Inside a slotted beam, two belt clamps pull the carriage along. The yoke brings their pull out through the slot, beneath a sealing band. Across is from the beam's centre line (front negative), height from its middle, length from the carriage's middle.
- Cavity: -18.6 to +2 across, ±12.7 high. Slot: 4.4 mm, at mid-height, through a front face at -22.
- Clamps: bodies -16 to -2 across, ±10 high; necks ±8.2 high, out to 0. A 3 mm dowel at length -30, -13.2 across, fixes one.
- Band: 8 wide, seated at -21.7; a plastic glider lifts it to -27.3 at the middle, and it lands at ±53.5.
- Outside: clamped between faces at heights 5.2 and 9.2 by M4 screws at ±33 and ±43, with a 6 mm pin at 0, all at -33.5 across.
- End buffers stand 333 apart; the travel between them is 212.
- 240 N, reversing; 2,000 a year.

The buffers leave 333 - 212 = 121 mm of length. One section does the whole job: a channel round the clamps, a blade through the slot, a bridge under the band and a flange beside it. So it is extruded in 6063 and sawn, and the outer parts are milled back.

The blade is 3 mm thick, 0.7 clear of the slot on each side. Blade and bridge are only 40 mm long, because the band comes down beyond them; the flange stays 103 long to reach all four screws. The bridge is 2.4 thick to keep the band's lift low.

Plain shear is small, 240 / (3 x 40) = 2 MPa. The bending where the pull turns corners decides, so these have R0.8 along the section and R1 at the blade's ends. An estimate of 51 MPa against 57 for lasting load still has to be tested.

Two 2 mm holes in the bridge hold the glider.

The part in CadQuery (millimetres):

```python
"""Yoke."""

import cadquery as cq

BEAM_L = 353
STROKE, OVERRUN = 200, 6  # the working stroke, and the free way beyond each of its ends before the buffer
M4_CLEAR = 4.5
DOWEL_PRESS = 2.98
LEAD_IN = 0.3
PITCH = 5
BUFFER_T = 10
BAND_W = 8
GLIDER_PEGS = 30
GLIDER_HOLE = 2
GLIDER_HOLE_L = 2
YOKE_L = BEAM_L - STROKE - 2 * (OVERRUN + BUFFER_T)
YOKE_BACK, YOKE_FRONT, YOKE_Z, YOKE_WALL = -18, 0, 12, 1.8
BLADE_T, BRIDGE_L, BRIDGE_R, BRIDGE_IN, BRIDGE_OUT = 3, 40, 3.2, -22.6, -25
ROOT_R, BLADE_END_R = 0.8, 1  # the thrust reverses through these corners: along blade and bridge, and at the blade's ends
FLANGE_L, FLANGE_OUT, FLANGE_Z0, FLANGE_Z1 = 103, -37.5, 5.2, 9.2
CLAMP_X = PITCH
CLAMP_PIN_X = 25
TENSION_Y = -13.2
TIE_Y = -33.5
HOLDER_SCREWS = (-43, -33, 33, 43)
PIN_D = 6


def between(plane, u0, u1, v0, v1, length):
    """A block on a workplane, its rectangle given by its sides."""
    return plane.center((u0 + u1) / 2, (v0 + v1) / 2).rect(abs(u1 - u0), abs(v1 - v0)).extrude(length)


def front_face(y):
    """The face at y that looks to the front, with x along the travel and y up."""
    return cq.Workplane("XZ", origin=(0, y, 0))


def yoke_bar(y0, y1, z0, z1):
    """A bar over the whole length of the yoke."""
    return between(cq.Workplane("YZ", origin=(-YOKE_L / 2, 0, 0)), y0, y1, z0, z1, YOKE_L)


def yoke_profile():
    """A channel for the clamps, a blade through the slot, a bridge under the band and a flange for the holder."""
    inside = YOKE_Z - YOKE_WALL
    roots = [(y, s * BLADE_T / 2) for y in (YOKE_BACK, BRIDGE_IN) for s in (-1, 1)] + [(BRIDGE_OUT, FLANGE_Z0)]
    return (
        yoke_bar(YOKE_BACK, YOKE_FRONT, -YOKE_Z, YOKE_Z)
        .edges("|X")
        .fillet(0.6)
        .cut(yoke_bar(YOKE_BACK + YOKE_WALL, YOKE_FRONT - YOKE_WALL, -inside, inside))
        .cut(yoke_bar(YOKE_FRONT - YOKE_WALL, YOKE_FRONT, YOKE_WALL - inside, inside - YOKE_WALL))
        .union(yoke_bar(BRIDGE_IN, YOKE_BACK, -BLADE_T / 2, BLADE_T / 2))
        .union(yoke_bar(BRIDGE_OUT, BRIDGE_IN, -BAND_W / 2, FLANGE_Z0))
        .union(yoke_bar(FLANGE_OUT, BRIDGE_IN, FLANGE_Z0, FLANGE_Z1))
        .edges("|X")
        .filter(lambda e: any(abs(e.Center().y - y) < 0.01 and abs(e.Center().z - z) < 0.01 for y, z in roots))
        .fillet(ROOT_R)
    )


def yoke_cutback(side):
    """The room beyond one end of blade and bridge, where the band comes down to the beam."""
    return (
        between(
            front_face(YOKE_BACK), side * BRIDGE_L / 2, side * YOKE_L, -YOKE_Z, FLANGE_Z0, YOKE_BACK - FLANGE_OUT
        )
        .edges("|Y")
        .fillet(BRIDGE_R)
        .faces(">Y")
        .edges()
        .fillet(BLADE_END_R)
    )


yoke = yoke_profile()
for side in (-1, 1):
    yoke = yoke.cut(yoke_cutback(side))
for s in (-1, 1):
    yoke = yoke.cut(
        between(front_face(YOKE_BACK), s * FLANGE_L / 2, s * YOKE_L, -YOKE_Z, YOKE_Z, YOKE_BACK - FLANGE_OUT)
    )

yoke = (
    yoke.copyWorkplane(cq.Workplane("XY", origin=(0, 0, FLANGE_Z1)))
    .pushPoints([(x, TIE_Y) for x in HOLDER_SCREWS])
    .hole(M4_CLEAR)
    .copyWorkplane(cq.Workplane("XY", origin=(0, 0, FLANGE_Z1)))
    .pushPoints([(0, TIE_Y)])
    .cskHole(PIN_D, PIN_D + 2 * LEAD_IN, 90)
    .copyWorkplane(cq.Workplane("XY", origin=(0, 0, YOKE_Z)))
    .pushPoints([(-CLAMP_X - CLAMP_PIN_X, TENSION_Y)])
    .hole(DOWEL_PRESS)
    .copyWorkplane(front_face(BRIDGE_OUT))
    .rarray(GLIDER_PEGS, 1, 2, 1)
    .hole(GLIDER_HOLE, GLIDER_HOLE_L)
)

result = yoke
```
